A cover is needed over the sprung front skid of an indoor robot, and it also serves as the stand for a light 46 x 72 mm sensor board. Taking the skid's axis at the top of the base plate as datum, the skid's housing has a flange 22 mm across, its 6.8 mm stem rises to 36 mm at full travel, screw holes in the plate lie 16 mm to the left and right, and switches stand 28 mm to either side. The board's 18 mm square adhesive pad needs a flat seat centred 2.5 mm ahead, 41 mm up and sloping 5 degrees down to the left; one cover a year is enough.

The cover has to clear a moving stem and present a sloping seat, a shape that is easy to print and awkward to fold. I print it in ABS on its rim, with supports under the roof.

The plan is 32 x 42 mm with 12 mm corners. Walls of 1.6 mm leave 3.4 mm between the housing's flange and the front and rear walls. The top is cut at the board's 5° slope. With a 2.5 mm roof, the stem still has about 2 mm above it at full travel. After a 2 mm chamfer round the edge, the flat is large enough for the whole pad.

Screws come up through the base, so each end has a solid rib with a 2.3 mm pilot hole, 8 mm deep, for a self-tapping screw. The ribs start 12.5 mm from the axis and clear the flange by 1.5 mm.

The model, in build123d:

```python
"""Hood. Covers the front skid's cup, and carries the sensor board on its slanted top."""

from build123d import *

PLY = 3
TAPPING_PILOT = 2.3
BASE_Z, DECK_TOP = 14, 106
BASE_TOP, DECK_Z = BASE_Z + PLY, DECK_TOP - PLY
RISER_T = 12
SKID_HOLE = 8
PACK_W = 29
CRADLES = [(52, 39, 45), (48, -45, -90)]
BOX_X = -79
BOX_L = 37
BOX_H = 62
HOOD_X, HOOD_L, HOOD_W, HOOD_R, HOOD_PITCH, HOOD_SKIN = 86, 32, 42, 12, 32, 1.6
MAIN_X = 4
MAIN_SPACER = 5
TAPE_T = 5
SENDER_AT, SENSOR_AT, SENSOR_YAW, SENSOR_ROLL = (-4, 1), (92.5, 0, 63), -8, -5
RECEIVER_AT, EMITTER_AT, POWER_AT, POWER_TURN, RADIO_Z = (54.5, 58), (3.5, 56), (-56, 46.5), -18, 60
UP = (0, 0, 1)
AHEAD = (1, 0, 0)
LEFT = (0, 1, 0)
RIGHT = (0, -1, 0)


def at(origin, z=UP, x=None):
    """A place whose own z and x axes point the given ways."""
    return Plane(origin, x_dir=x or (LEFT if abs(z[0]) > 0.9 else AHEAD), z_dir=z).location


def on(x, y, z, heading=0):
    return Pos(x, y, z) * Rot(0, 0, heading)


FLIP = Rot(180, 0, 0)
FACING = at((0, 0, 0), AHEAD)  # z forward, y up
HOOD = Pos(HOOD_X, 0, BASE_TOP)
BOARDS = {
    "Controller board": Pos(MAIN_X, 0, DECK_Z - MAIN_SPACER) * FLIP,
    "Sender board": Pos(*SENDER_AT, DECK_TOP + TAPE_T),
    "Sensor board": Pos(*SENSOR_AT) * Rot(SENSOR_ROLL, 0, 0) * Rot(0, 0, SENSOR_YAW),
    "Receiver board": at((RECEIVER_AT[0], CRADLES[1][1] - PACK_W / 2 - TAPE_T, RECEIVER_AT[1]), RIGHT),
    "Emitter board": on(*CRADLES[0][:2], EMITTER_AT[1], CRADLES[0][2]) * FACING * Pos(EMITTER_AT[0], 0, PACK_W / 2 + TAPE_T),
    "Power board": on(*POWER_AT, BASE_TOP + RISER_T + TAPE_T, POWER_TURN),
    "Radio board": on(BOX_X - BOX_L / 2 - TAPE_T, 0, RADIO_Z, 180) * FACING,
}
UNDER = {name: place * Pos(0, 0, -TAPE_T) for name, place in BOARDS.items()}

top = Plane(HOOD.inverse() * UNDER["Sensor board"])
with BuildPart() as p:
    with BuildSketch():
        RectangleRounded(HOOD_L, HOOD_W, HOOD_R)
    extrude(amount=BOX_H)
    split(bisect_by=top, keep=Keep.BOTTOM)
    chamfer(p.faces().sort_by(Axis.Z)[-1].edges(), 2)
    with BuildPart(mode=Mode.SUBTRACT):
        with BuildSketch():
            RectangleRounded(HOOD_L - 2 * HOOD_SKIN, HOOD_W - 2 * HOOD_SKIN, HOOD_R - HOOD_SKIN)
            with GridLocations(0, HOOD_PITCH + 6, 1, 2):  # screw ribs
                SlotCenterToCenter(6, 7, rotation=90, mode=Mode.SUBTRACT)
        extrude(amount=BOX_H)
        split(bisect_by=top.offset(-2.5), keep=Keep.BOTTOM)
    with GridLocations(0, HOOD_PITCH, 1, 2):
        Hole(TAPPING_PILOT / 2, SKID_HOLE)

result = p.part
```
